Design the adapter between the robot's water pipe and its hose coupling. Distances run outward from the pipe's end.

- **Pipe side:** stainless socket with a G 2½ internal thread, mouth at 34 mm. A rubber washer needs a flat face at 12.5 mm, with a 60 mm bore.
- **Coupling side:** a 63.5 mm neck with a 55 mm bore. Its inner end is threaded M63 × 1.5 and lies between 58 and 78 mm. It must be sealed there and come out when worn.
- A release ring, 63.9 mm in bore, slides back along the neck. It must stop when its rear face is at 92 mm.
- At 36–38 mm the part passes an 82 mm wide slot in the cover.

Loads: 12 bar, 2.4 kN of hose pull, and 1.2 kN sideways at 155 mm. Water and foam solution inside. 100 a year.

It is turned from 6061-T6 hollow bar and hard anodised against water and wear. PTFE tape in the G 2½ thread helps to part it from the stainless socket.

The end face is at 12.5 mm, and the shoulder at 36 mm, 2 mm clear of the socket's mouth, so it always closes on the washer first. The body is 78 mm across and passes the slot with 2 mm each side. It ends at 92 mm, where its end face stops the release ring.

The bore narrows from 60 to 55 mm over a 28 mm cone, without a step in the flow. Beyond it lie the M63 × 1.5 thread and an O-ring groove at 85 mm, which leaves 4.75 mm of wall.

The weakest place is the 71.5 mm undercut behind the pipe thread. The side load bends it with 1,200 × 121 N mm, or 7.5 MPa; pull and pressure add about 5 MPa.

CAD program (build123d, mm):

```python
"""Inlet nipple. It carries the coupling on an M63 x 1.5 thread, and its end stops the release ring; z runs from the feed pipe's end."""

from build123d import *

FEED_END = 925
INLET_THREAD = 75.18
INLET_FLANGE_X = 1036
INLET_END_X = 1080
HEAD_L = 20
SPIGOT_D = 63.5
SPIGOT_BORE = 55
RELEASE_TRAVEL = 15
RELEASE_Z = (INLET_FLANGE_X - FEED_END - 4, INLET_END_X - FEED_END - HEAD_L)
SPIGOT_THREAD = 63
SPIGOT_THREAD_Z = (58, 78)
SPIGOT_SEAL_Z = 85
WATER_D = 60
GROOVE_W = 4.15


def half_section(outside, inside=(), edge=0.5):
    """Half section of a turned piece from its steps (diameter, from z, to z); a gap between steps is a cone."""
    inside = inside or [(0, outside[0][1], outside[-1][2])]
    points = [(d / 2, z) for d, *ends in outside for z in ends] + [(d / 2, z) for d, *ends in inside for z in ends][::-1]
    points = [Vector(p) for p, q in zip(points, points[1:] + points[:1]) if p != q]
    broken = []
    for a, b, c in zip(points[-1:] + points, points, points[1:] + points[:1]):
        come, go = (b - a).normalized(), (c - b).normalized()
        size = min(edge, (b - a).length / 2, (c - b).length / 2)
        broken += [b - come * size, b + go * size] if size > 0.1 and b.X > 0 and come.cross(go).Z > 0.99 else [b]
    broken = [p for p, q in zip(broken, broken[1:] + broken[:1]) if (p - q).length > 1e-6]
    return Face(Wire.make_polygon([(p.X, 0, p.Y) for p in broken]))


def groove(d0, d1, z0, z1):
    revolve(half_section([(d1, z0, z1)], [(d0, z0, z1)], edge=0), Axis.Z, mode=Mode.SUBTRACT)


(floor, mouth), end = SPIGOT_THREAD_Z, RELEASE_Z[0] - RELEASE_TRAVEL
with BuildPart() as nipple:
    revolve(half_section([(INLET_THREAD, 12.5, 36), (78, 36, end)],
                         [(WATER_D, 12.5, 25), (SPIGOT_BORE, floor - 5, floor), (SPIGOT_THREAD, floor, mouth), (SPIGOT_D + 0.2, mouth + 1, end)],
                         edge=1), Axis.Z)
    groove(71.5, INLET_THREAD, 31, 36)
    groove(SPIGOT_BORE, SPIGOT_THREAD + 0.6, floor, floor + GROOVE_W)
    groove(SPIGOT_D, SPIGOT_D + 5, SPIGOT_SEAL_Z - GROOVE_W / 2, SPIGOT_SEAL_Z + GROOVE_W / 2)

result = nipple.part
```
